A plastic engine hood, hinged at the rear, closes over the top edge of a 6 mm steel bulkhead. This part sits inside the hood's front wall, carries the hood's front on the bulkhead and gives the latch something to hold. Measure from the bulkhead's front face (rearward) and top edge (up).

- The hood wall's inner face is 3 mm ahead of the datum face at 10 mm up, where the wall begins, and leans rearward by 3° as it rises. It is flat to 50 mm up. No screw may show outside.
- The latch pin, 6 mm thick, comes through the bulkhead on the centre line, 12 mm below the edge. It reaches 11 mm behind the rear face and draws back by 12.
- A cooler behind the bulkhead starts 25 mm below the edge.
- The hood weighs about 5 kg; allow 5 g of bouncing on half of it, 125 N.
- Opening, the front moves up and rearward.
- 4 a year, outdoors.

One strip can do the three jobs if it steps over the bulkhead. I cut it from 2 mm mild steel, 80 wide, and bend it twice with an inside radius of 2.

The upper leg rises to 40 mm above the edge and leans with the hood's wall, to which it is bonded. About 30 x 80 mm of it touches, so 125 N is only 0.05 MPa in the adhesive, and the hood's face stays free of screws. The short middle leg lies on the bulkhead's edge and carries the hood.

The lower leg hangs 4 mm behind the bulkhead. The hood swings rearward as it opens, so this gap only grows. A 7 mm hole, 12 below the edge, takes the 6 mm pin with a little room for a hood that never closes in quite the same place. The leg ends 22 below the edge, 3 short of the cooler. Paint is enough protection here.

The model, in CadQuery:

```python
"""Hood strike. It rests on the bulkhead, and hangs behind it over the latch's pin.

It is drawn with x rearward, y up and z across from the centre line; the names below call the first two y and z.
The bulkhead's front face lies at x = 480, and its top edge at y = 950.
"""

from math import cos, radians, sin, tan
import cadquery as cq

BULKHEAD_Y = 480
BULKHEAD_T = 6
BULKHEAD_TOP = 950
SKIN = 4
HOOD_FROM = 473
HOOD_TO = 1431
HOOD_DATUM = BULKHEAD_TOP + 10
HOOD_DRAFT = 3
BOND = 0.05
LATCH_Z = BULKHEAD_TOP - 12
STRIKE_T = 2
STRIKE_GAP = 4


def hood_wall(s, z, depth):
    """The point (y, z) so deep in what is bonded inside the hood's front (s = -1) or rear wall."""
    lean = radians(HOOD_DRAFT)
    return (HOOD_TO if s > 0 else HOOD_FROM) + s * ((HOOD_DATUM - z) * tan(lean) - (SKIN + BOND + depth) / cos(lean)), z


STRIKE_Y, STRIKE_Z = BULKHEAD_Y + BULKHEAD_T + STRIKE_GAP + STRIKE_T / 2, BULKHEAD_TOP + STRIKE_T / 2
BEND_R = 2  # inside radius

# Corners of the bent sheet, before rounding
half = STRIKE_T / 2
end_rise = half * sin(radians(HOOD_DRAFT))  # the upper end is square to the leaning wall
front_outer = hood_wall(-1, STRIKE_Z - half, 0)
front_inner = hood_wall(-1, STRIKE_Z + half, STRIKE_T)
rear_outer = (STRIKE_Y + half, STRIKE_Z + half)
rear_inner = (STRIKE_Y - half, STRIKE_Z - half)

strike = (
    cq.Workplane("XY")
    .polyline([
        hood_wall(-1, 990 + end_rise, 0),
        front_outer,
        rear_inner,
        (STRIKE_Y - half, LATCH_Z - 10),
        (STRIKE_Y + half, LATCH_Z - 10),
        rear_outer,
        front_inner,
        hood_wall(-1, 990 - end_rise, STRIKE_T),
    ])
    .close()
    .extrude(80 / 2, both=True)
)

for corner, r in (
    (front_inner, BEND_R),
    (front_outer, BEND_R + STRIKE_T),
    (rear_inner, BEND_R),
    (rear_outer, BEND_R + STRIKE_T),
):
    strike = strike.edges(cq.selectors.NearestToPointSelector((corner[0], corner[1], 0))).fillet(r)

pin_hole = cq.Workplane("YZ", origin=(STRIKE_Y - 3, LATCH_Z, 0)).circle(7 / 2).extrude(6)

result = strike.cut(pin_hole)
```
